Upper half of the slide-in battery case of a toy quadcopter. The cell may be reached only with a screwdriver. Datum: the bay's centre line, z=0, which is also the joint with the tray; nose −y; mm.
- Bay: 33.2×11.2 clear at y=−26, widening 0.55° a side to its mouth at y=61.3. Behind the mouth, the canopy's rim is at z=8.
- Tray: bosses 3.2 across, tops z=1.2, at (±13.4,−22.5) and (±14.1,54); 1.4 screws from above, heads 2.7 across.
- Cell: 65 long from y=−18, 30 wide, 8 thick, with foam on both faces; it may swell to 8.9.
- Socket: 10 wide, 5 high, 6 long, front face y=−25.5. A flange, 12 wide, 7 high and 1 thick, starts at y=−24.3; it bears on the inside of the front wall when the battery is drawn out.
- Latch: a thumb tongue in the tray, 16 wide, hinged at y=48.6. It swings up 8° in an 18-wide opening through the tray's end. Its rib at y=65.4 then reaches z=−3.2 and needs a stop.

Yearly need: 100,000.

The cell nearly fills the bay, so the walls must be thin: a half shell of ABS, 1.0 mm thick, moulded without slides. It follows the bay's taper with 0.2 mm of play on each side, so the case runs free until it is almost home.

Ribs at both ends leave the cell 65.8 mm of length. The front one also backs the socket, which sits in a notch in the front wall. The rear one separates the cell from the latch.

Each screw well has a 1.2 mm socket over the tray's boss, which locates the halves, and a floor 1.0 mm thick. The heads lie below the top face and cannot scrape in the bay.

The end cap stands outside the bay and reaches z = 7.6, under the canopy's rim, with two small ribs on each side for the fingers. An apron hangs from it to z = −3.2. It closes the opening above the latch, but for the 2.4 mm that the tongue's rib needs to rise, and stops the tongue at 8°, so a hard thumb cannot overbend it.

The part in CadQuery (millimetres):

```python
"""Battery lid."""

import math
import cadquery as cq

WALL = 1.0
CASE_WALL = 1.0
THIN_WALL = 0.9
DRAFT = 0.7  # degrees, on posts, ribs and wells
PLAY = 0.15  # between mouldings that nest
SMALL_SCREW = (1.4, 5)
CLEARANCE = 0.2
SOCKET_DEPTH = 1.2
SMALL_BOSS_D, SMALL_WELL_D = 3.2, 3.1
BAY_W = 33.2
BAY_H = 11.2
BAY_R = 1.8
BAY_FRONT = -26
BAY_MOUTH = 61.3
BAY_TAPER = 0.55
COVER_FLOOR = 1.0
CASE_PLAY, CASE_FRONT = 0.2, -25.5
CAP = [(18, BAY_MOUTH + 0.1, 0.3), (18, 64.8, 1), (15.8, 67.8, 1.5), (11.2, 67.8, 0.5), (10.2, 66.6, 0.3)]
CAP_H, CAP_RIB_YS, CAP_RIB_D = 15.2, (62.4, 63.9), 0.7  # ribs on the flanks for finger and thumb
CELL, CELL_BOARD, CELL_FRONT = (30, 62, 8), (28, 3, 5), -18  # size 803062 pouch cell, and its protection board
CELL_PLAY = 0.4
CASE_SCREWS = [(side * x, y) for x, y in ((13.4, -22.5), (14.1, 54)) for side in (1, -1)]
LATCH_W = 16
APRON_Y, APRON_Z = 65.4, -3.2  # a rib on the pad meets the lid's apron at the end of the swing
SOCKET = (10, 6, 5)


def tan(degrees):
    return math.tan(math.radians(degrees))


def level(z):
    return cq.Plane.XY((0, 0, z))


def across(y):
    """The upright plane at y, with x and z as its axes."""
    return cq.Plane.XZ((0, y, 0))


def both_sides(half):
    return half + [(-x, y, r) for x, y, r in reversed(half) if x]


def outline(corners, inset, plane):
    """The wire around an anticlockwise plan whose sides are moved in by inset."""
    points = [cq.Vector(x, y, 0) for x, y, _ in corners]
    ways = [(b - a).normalized() for a, b in zip(points, points[1:] + points[:1])]
    rounds = []
    for k, (point, corner) in enumerate(zip(points, corners)):
        before, after = ways[k - 1], ways[k]
        turn = math.atan2(before.cross(after).z, before.dot(after))
        point = point + cq.Vector(0, 0, 1).cross(before + after) * (inset / (1 + before.dot(after)))
        radius = corner[2] and max(corner[2] - inset * math.copysign(1, turn), 0.3)
        reach, sag = radius * math.tan(abs(turn) / 2), radius * (1 / math.cos(turn / 2) - 1)
        if radius:
            middle = point + (after - before).normalized() * sag
        else:
            middle = point
        rounds.append((point - before * reach, middle, point + after * reach))
    edges = []
    for (start, middle, end), following in zip(rounds, rounds[1:] + rounds[:1]):
        if (end - start).Length > 1e-6:
            edges.append(cq.Edge.makeThreePointArc(start, middle, end))
        if (following[0] - end).Length > 1e-6:
            edges.append(cq.Edge.makeLine(end, following[0]))
    return cq.Wire.assembleEdges(edges).moved(cq.Location(plane))


def lofted(sections):
    return cq.Workplane(obj=cq.Solid.makeLoft(sections, True))


def post(x, y, root, tip, d, draft=DRAFT):
    """A round post, or the pin that cores a well: d across at its tip and wider toward its root."""
    height = abs(tip - root)
    return cq.Workplane(
        obj=cq.Solid.makeCone(
            d / 2 + height * tan(draft), d / 2, height, cq.Vector(x, y, root), cq.Vector(0, 0, math.copysign(1, tip - root))
        )
    )


def rib(x, y, root, tip, length, width, draft=DRAFT):
    """A rib, or the blade that cores a slot: length along x and width along y at its tip."""
    spread = 2 * abs(tip - root) * tan(draft)
    return (
        cq.Workplane("XY", origin=(x, y, root))
        .rect(length + spread, width + spread)
        .workplane(offset=tip - root)
        .rect(length, width)
        .loft(ruled=True)
    )


def bay_form(grow, y0, y1, widest=0.0, low_r=BAY_R):
    """The battery bay about its own centre line, grown on every side. Its flanks lean in from the height widest."""
    sections = []
    for y in (y0, y1):
        flare = (y - BAY_FRONT) * tan(BAY_TAPER)
        x, z = BAY_W / 2 + flare, BAY_H / 2 + flare
        half = [(x - (z + widest) * tan(DRAFT), -z, low_r), (x, widest, 0), (x - (z - widest) * tan(DRAFT), z, BAY_R)]
        sections.append(outline(both_sides(half), -grow, across(y)))
    return lofted(sections)


def case_form(inset=0.0):
    rings = [(inset - CAP_H / 2, 0.8), (1 + inset / 2 - CAP_H / 2, 0.1), (0, 0), (CAP_H / 2 - 1 - inset / 2, 0.1), (CAP_H / 2 - inset, 0.8)]
    cap = lofted([outline(both_sides(CAP), inset + back, level(z)) for z, back in rings])
    front = [(25, CASE_FRONT + inset, 0), (25, 70, 0)]
    drafted = lofted([outline(both_sides(front), abs(z) * tan(DRAFT), level(z)) for z in (-10, 0, 10)])
    return bay_form(-CASE_PLAY - inset, CASE_FRONT - 1, BAY_MOUTH + 2.5).intersect(drafted).union(cap)


def socket_notch():
    return cq.Workplane("XY", origin=(0, CASE_FRONT, 0)).box(SOCKET[0] + 0.1, 4, SOCKET[2] + 0.1)


def make_case_half(way):
    """The lid (way = 1) or the tray (way = -1): a closed shell, with a rib behind the socket and a bulkhead between the cell and the latch."""
    half = rib(0, CELL_FRONT - CELL_PLAY - WALL / 2, way * 8, way * 1.2, SOCKET[0] - 2, THIN_WALL)
    half = half.union(rib(0, CELL_FRONT + CELL_BOARD[1] + CELL[1] + CELL_PLAY + WALL / 2, way * 8, 0, BAY_W + 2, THIN_WALL))
    for x, y in CASE_SCREWS:
        half = half.union(post(x, y, way * 8, 0, SMALL_BOSS_D + PLAY + 2 * THIN_WALL))
    half = half.intersect(case_form(CASE_WALL / 2))
    half = half.union(case_form().cut(case_form(CASE_WALL)))
    half = half.intersect(cq.Workplane("XY").rect(120, 200).extrude(way * 40))
    for y in CAP_RIB_YS:
        for side in (1, -1):
            half = half.union(post(side * CAP[0][0], y, 0, way * (CAP_H / 2 - 1.2), CAP_RIB_D))
    return half.cut(socket_notch())


lid = make_case_half(1)
# an apron closes the tray's notch down to the gap in which the tongue's rib rises, and takes the thumb's force at the end of the swing
lid = lid.union(rib(0, APRON_Y, CAP_H / 2 - CASE_WALL / 2, APRON_Z, LATCH_W + 2 * WALL - 2 * PLAY, CASE_WALL))
for x, y in CASE_SCREWS:
    lid = lid.cut(post(x, y, CAP_H / 2, SOCKET_DEPTH + COVER_FLOOR, SMALL_WELL_D))
lid = (
    lid.copyWorkplane(cq.Workplane("XY").workplane(invert=True))
    .pushPoints([(x, -y) for x, y in CASE_SCREWS])
    .cboreHole(SMALL_SCREW[0] + CLEARANCE, SMALL_BOSS_D + PLAY, SOCKET_DEPTH, 3)
)

result = lid
```
